A 60 mm servo motor stands shaft down on a robot arm and drives a toothed belt; this part holds the motor and lets the belt be tensioned. Measured from the motor's axis, with x along the belt: the motor has an Ø50 pilot 2.5 mm deep and four M5 × 12 screws on Ø70 at 45°, through a flange 7 mm thick. The arm's flat top has a window 66 mm wide along x and four M4 threads at x = ±18, y = ±42. A cover leaves 52 mm to each side, and 34 mm at the end away from the driven pulley. The motor must shift 5 mm in all, pushed by an Ø20 eccentric that pivots 41 mm from the motor's middle position, toward the driven pulley, and bears at about y = -40 on the edge facing that pulley. At peak the belt pulls with about 80 N, besides its preload. Indoors; 300 a year.

A flat plate does the whole job, so it is laser cut from 6.35 mm steel, tapped and zinc plated. The thickness comes from the motor screws: 12 mm less the 7 mm flange leaves 5 mm of thread, one diameter, and the tips stay inside the plate.

The plate is 62 mm long and 99 mm wide. It bridges the 66 mm window, rests on about 16 mm at each side, and keeps clear of the cover. A 50.2 mm hole centres the motor's pilot.

Four slots stand over the arm's M4 threads, each 4.5 mm wide with 5 mm of travel along the belt. Moving the motor 5 mm takes up nearly 10 mm of belt. At y = ±42 the screws are well outside the motor's body and can be reached from above.

The edge facing the driven pulley is left straight, as the eccentric's track. Once the belt is tight, the four screws clamp the plate and friction holds it.

CAD program (build123d, mm):

```python
"""Elbow motor plate."""

import math
from dataclasses import dataclass
from build123d import *

UP, DOWN = (0, 0, 1), (0, 0, -1)
HANGING = (Align.CENTER, Align.CENTER, Align.MAX)
PITCH = {3: 0.5, 4: 0.7, 5: 0.8, 6: 1.0}
CLEAR = {3: 3.4, 4: 4.5, 5: 5.5, 6: 6.6, 10: 11}
HEAVY = 6.35


def circle_of(count, diameter, first=0, x=0):
    """Evenly spaced places on a bolt circle."""
    angles = [math.radians(first + 360 * k / count) for k in range(count)]
    return [(x + diameter / 2 * math.cos(a), diameter / 2 * math.sin(a)) for a in angles]


def both_sides(xs, y):
    return [(x, side * y) for x in xs for side in (-1, 1)]


@dataclass
class Holes:
    """Like holes that enter one face. out points away from that face; a tapped hole is drawn at its major diameter."""
    name: str
    spots: list
    level: float
    d: float
    depth: float
    out: tuple = UP
    kind: str = "drill"  # or "tap", "ream"
    blind: bool = False
    counterbore: tuple = None  # diameter, depth
    countersink: float = 0

    def planes(self):
        return [Plane(spot if len(spot) == 3 else (*spot, self.level), z_dir=self.out) for spot in self.spots]

    def seats(self, above=0):
        """Where the screws' heads bear."""
        return [plane.offset(above - (self.counterbore[1] if self.counterbore else 0)).location for plane in self.planes()]

    @property
    def pilot_depth(self):
        return self.depth + (3 * PITCH[self.d] if self.kind == "tap" and self.blind else 0)


def drill(*groups):
    """Cuts the holes out of the part that is being built."""
    for holes in groups:
        with Locations(*holes.planes()):
            Cylinder(holes.d / 2, holes.depth, align=HANGING, mode=Mode.SUBTRACT)
            if holes.pilot_depth > holes.depth:
                Cylinder((holes.d - PITCH[holes.d]) / 2, holes.pilot_depth, align=HANGING, mode=Mode.SUBTRACT)
            if holes.counterbore:
                Cylinder(holes.counterbore[0] / 2, holes.counterbore[1], align=HANGING, mode=Mode.SUBTRACT)
            if holes.countersink:
                Cone(holes.d / 2, holes.countersink / 2, (holes.countersink - holes.d) / 2, align=HANGING, mode=Mode.SUBTRACT)


@dataclass
class Motor:
    frame: int
    length: int
    flange: int
    pilot: int
    bolt_circle: int
    bolt: int
    bolts: int
    shaft: int
    shaft_length: int
    key: int
    end_screw: int
    plate: float  # thickness of the plate that it stands on
    brake: int = 0
    encoder: int = 18

    @property
    def housing(self):
        return self.length - self.encoder - self.brake

    @property
    def spots(self):
        return circle_of(self.bolts, self.bolt_circle, 45)

    @property
    def end_tap(self):
        return Holes("", [(0, 0)], -self.shaft_length, self.end_screw, 2 * self.end_screw + 6, DOWN, "tap")


ELBOW_MOTOR = Motor(60, 72, 7, 50, 70, 5, 4, 14, 30, 5, 5, HEAVY)
ELBOW_PLATE = (62, 99, 4)
TENSION_TRAVEL = 5  # of each motor plate in its slots
ELBOW_PLATE_SLOTS = both_sides((-18, 18), 42)


def motor_taps(motor):
    return Holes("MOTOR SCREWS", motor.spots, motor.plate, motor.bolt, motor.plate, kind="tap")


def make_motor_plate(motor, length, width, corner, slots, screw):
    """The motor slides with it to tension its belt."""
    with BuildPart() as part:
        with BuildSketch():
            RectangleRounded(length, width, corner)
            Circle(motor.pilot / 2 + 0.1, mode=Mode.SUBTRACT)
            with Locations(*slots):
                SlotCenterToCenter(TENSION_TRAVEL, CLEAR[screw], mode=Mode.SUBTRACT)
        extrude(amount=motor.plate)
        drill(motor_taps(motor))
    return part.part


result = make_motor_plate(ELBOW_MOTOR, *ELBOW_PLATE, ELBOW_PLATE_SLOTS, 4)
```
